A wearer unlocks the rotator of a prosthetic knee by pressing this part with a thumb, 3.5 mm inward, against a spring of 6 to 16 N. It must stop there by itself. It acts on a sliding plunger inside a round head, 65 mm across with a rim 11.5 mm high, through a radial 5.2 mm hole whose axis is 5.2 mm below the head's top face. A ring turns 0.4 mm above that face and mustn't be touched. With the lock engaged, the plunger's 5 mm bore begins 5.3 mm inside the rim, an M3 set screw crosses it from above at 7.5 mm, and the spring begins at 12 mm. Sweat and rain reach it. We build 2,000 a year.

The forces are small and the part is touched daily, so light, anodised aluminium 6061-T6 is enough. The pad is milled on a sawn slug and the stem turned from the same piece, so nothing can work loose between them.

The pad is 21 by 10.4 mm, wide enough for a thumb. Its upper edge reaches 5.2 mm above the stem's axis, level with the head's top face, so it stays clear of the ring. It stands 3.5 mm off the rim when locked; its inner face then meets the rim and ends the stroke, with no separate stop. Outer edges have a 1 mm radius.

The 4.95 mm stem fits the plunger's bore and runs clear in the head's hole. It is 14.5 mm long, which ends it 1 mm short of the spring. A flat, 0.5 mm deep over the last 5.5 mm, takes the set screw: it holds the button in and keeps the pad level.

The model, in OpenSCAD:

```openscad
// Release button. The stem points along +z from the pad's inner face; +y is up, toward the ring.

$fn = 96;
eps = 0.01;

lead_in = 0.4;

button_w = 21;
button_h = 10.4;
button_t = 4;
button_r = 2;
button_edge_r = 1;

stem_d = 4.95;
stem_l = 14.5;
stem_flat = 0.5;
stem_flat_l = 5.5;

// One corner of the pad, rounded over at its outer face
module pad_corner() {
    rotate_extrude()
        polygon(concat(
            [[0, 0], [0, -button_t]],
            [for (a = [-90 : 360 / $fn : 0])
                [button_r - button_edge_r + button_edge_r * cos(a),
                 -button_t + button_edge_r + button_edge_r * sin(a)]],
            [[button_r, 0]]
        ));
}

module pad() {
    hull()
        for (x = [-1, 1], y = [-1, 1])
            translate([x * (button_w / 2 - button_r), y * (button_h / 2 - button_r), 0])
                pad_corner();
}

// The stem is rooted inside the pad and has a flat on its upper side at the tip
module stem() {
    root = button_t / 2;

    difference() {
        rotate_extrude()
            polygon([
                [0, -root],
                [stem_d / 2, -root],
                [stem_d / 2, stem_l - lead_in],
                [stem_d / 2 - lead_in, stem_l],
                [0, stem_l]
            ]);
        translate([-stem_d / 2 - eps, stem_d / 2 - stem_flat, stem_l - stem_flat_l])
            cube([stem_d + 2 * eps, stem_d, stem_flat_l + eps]);
    }
}

union() {
    pad();
    stem();
}
```
